A metal cage with four cable ports passes through a window in a computer card's end bracket. The gap above its roof would leak radio noise. Design the contact that closes it.

Measure in mm back from the cage's mouth and up from its roof.

- Roof: 44.25 wide, its side edges rounded to 0.5. Port middles lie 5.5 and 16.5 either side of its centre.
- Bracket: 0.86 thick, from 5.10 to 5.96 behind the mouth when fitted. Its window edge is 0.45 above the roof. It is pushed on from the mouth end.
- Plug hooks: keep the roof's windows open, 1.5 x 1.25, centred 1.65 behind the mouth and 4.15 either side of each port's middle.
- Rim notches at the port middles: 2.6 wide at the foot, 0.4 deep.

The contact must stay pressed for the life of the card, in dry air up to 45 °C. Plan for 20,000 a year.

The gap is 0.45 mm and has to be bridged by something that keeps pushing, so I use arched fingers of 0.05 mm stainless spring steel 301, stamped and formed in a progressive die. They stand about 0.70 mm high when free, so the bracket presses them in by 0.25 mm.

A band 3 mm deep lies on the roof at the mouth and is laser-welded there. It is 43.25 mm wide, which is the flat part of the roof between its rounded edges. The bracket arrives from that end, so each finger starts with a 16° ramp, has its crest 5.7 mm behind the mouth, under the bracket's sheet, and slopes gently down to a free tail. The tail slides back as the finger flattens, and the bracket can't catch it.

There are four fingers at each port, 2.15 mm wide at 2.45 mm pitch. The gaps are 0.3 mm within a port and 1.5 mm between ports. The band repeats the hook windows and rim notches, and has a small window at each port's middle.

CAD program (CadQuery, mm):

```python
"""Top fingers."""

from math import atan2, cos, radians, sin, tan
import cadquery as cq

PORTS = 4
PORT_PITCH = 11
CAGE_T = 0.25
MOUTH_X = -7
LATCH_X, LATCH_L, LATCH_W, LATCH_Y = -5.35, 1.5, 1.25, 4.15
NOTCH_W, NOTCH_DEPTH = 2.6, 0.4
STRIP_T = 0.05
BAND_L = 3
STRIP_WINDOW = (0.8, 1.2)
FINGER_PITCH, FINGER_W, FINGER_RUN, FINGER_TAIL, FINGER_ANGLE, FINGER_ROOT_R, FINGER_CREST_R = 2.45, 2.15, 2.4, 4, 16, 0.5, 1.5
CAGE_W = PORTS * PORT_PITCH + CAGE_T
PORT_YS = [(i - (PORTS - 1) / 2) * PORT_PITCH for i in range(PORTS)]


def mouth_cuts(middles):
    """At the middle of a port's wall: the notch in the rim and, in the roof, two windows for the plug's hooks."""
    notches = cq.Workplane("XY")
    for y in middles:
        notches = notches.polyline([
            (MOUTH_X, y - NOTCH_W / 2 - NOTCH_DEPTH),
            (MOUTH_X + NOTCH_DEPTH, y - NOTCH_W / 2),
            (MOUTH_X + NOTCH_DEPTH, y + NOTCH_W / 2),
            (MOUTH_X, y + NOTCH_W / 2 + NOTCH_DEPTH),
        ]).close()
    latches = (
        cq.Workplane("XY")
        .pushPoints([(LATCH_X, y + side * LATCH_Y) for y in middles for side in (-1, 1)])
        .rect(LATCH_L, LATCH_W)
        .extrude(STRIP_T)
        .edges("|Z")
        .fillet(CAGE_T)
    )
    return notches.extrude(STRIP_T), latches


def finger_strip(middles, width):
    """A band, welded on 1 behind the mouth and free beyond, with four arched fingers at each port; it lies on z = 0."""
    t, root = STRIP_T, MOUTH_X + BAND_L + 0.2
    crest = (root + FINGER_RUN, t / 2 + FINGER_RUN * tan(radians(FINGER_ANGLE)))
    tail = (crest[0] + FINGER_TAIL, t / 2)

    # half the sheet's thickness, measured across each corner and across the tail's end
    rise = radians(FINGER_ANGLE)
    fall = atan2(crest[1] - tail[1], FINGER_TAIL)
    root_dx = t / 2 * tan(rise / 2)
    across = t / 2 / cos((rise + fall) / 2)
    crest_dx, crest_dz = -across * sin((rise - fall) / 2), across * cos((rise - fall) / 2)
    tail_dx, tail_dz = t / 2 * sin(fall), t / 2 * cos(fall)

    root_top, root_bottom = (root - root_dx, t), (root + root_dx, 0)
    crest_top = (crest[0] + crest_dx, crest[1] + crest_dz)
    crest_bottom = (crest[0] - crest_dx, crest[1] - crest_dz)

    strip = (
        cq.Workplane("XZ", origin=(0, width / 2, 0))
        .polyline([
            (MOUTH_X, 0),
            root_bottom,
            crest_bottom,
            (tail[0] - tail_dx, tail[1] - tail_dz),
            (tail[0] + tail_dx, tail[1] + tail_dz),
            crest_top,
            root_top,
            (MOUTH_X, t),
        ])
        .close()
        .extrude(width)
    )
    for (x, z), radius in [
        (root_top, FINGER_ROOT_R),
        (root_bottom, FINGER_ROOT_R + t),
        (crest_bottom, FINGER_CREST_R),
        (crest_top, FINGER_CREST_R + t),
    ]:
        strip = strip.edges(cq.selectors.NearestToPointSelector((x, 0, z))).fillet(radius)

    band = cq.Workplane("XY", origin=(MOUTH_X + BAND_L / 2, 0, 0)).box(BAND_L, width, 4)
    fingers = (
        cq.Workplane("XY")
        .pushPoints([(root, y + (i - 1.5) * FINGER_PITCH) for y in middles for i in range(4)])
        .box(4 * FINGER_TAIL, FINGER_W, 4)
    )
    return strip.intersect(band.union(fingers))


notches, latches = mouth_cuts(PORT_YS)
windows = (
    cq.Workplane("XY")
    .pushPoints([(LATCH_X, y) for y in PORT_YS])
    .rect(*STRIP_WINDOW)
    .extrude(STRIP_T)
)

result = (
    finger_strip(PORT_YS, CAGE_W - 4 * CAGE_T)
    .cut(notches)
    .cut(latches)
    .cut(windows)
)
```
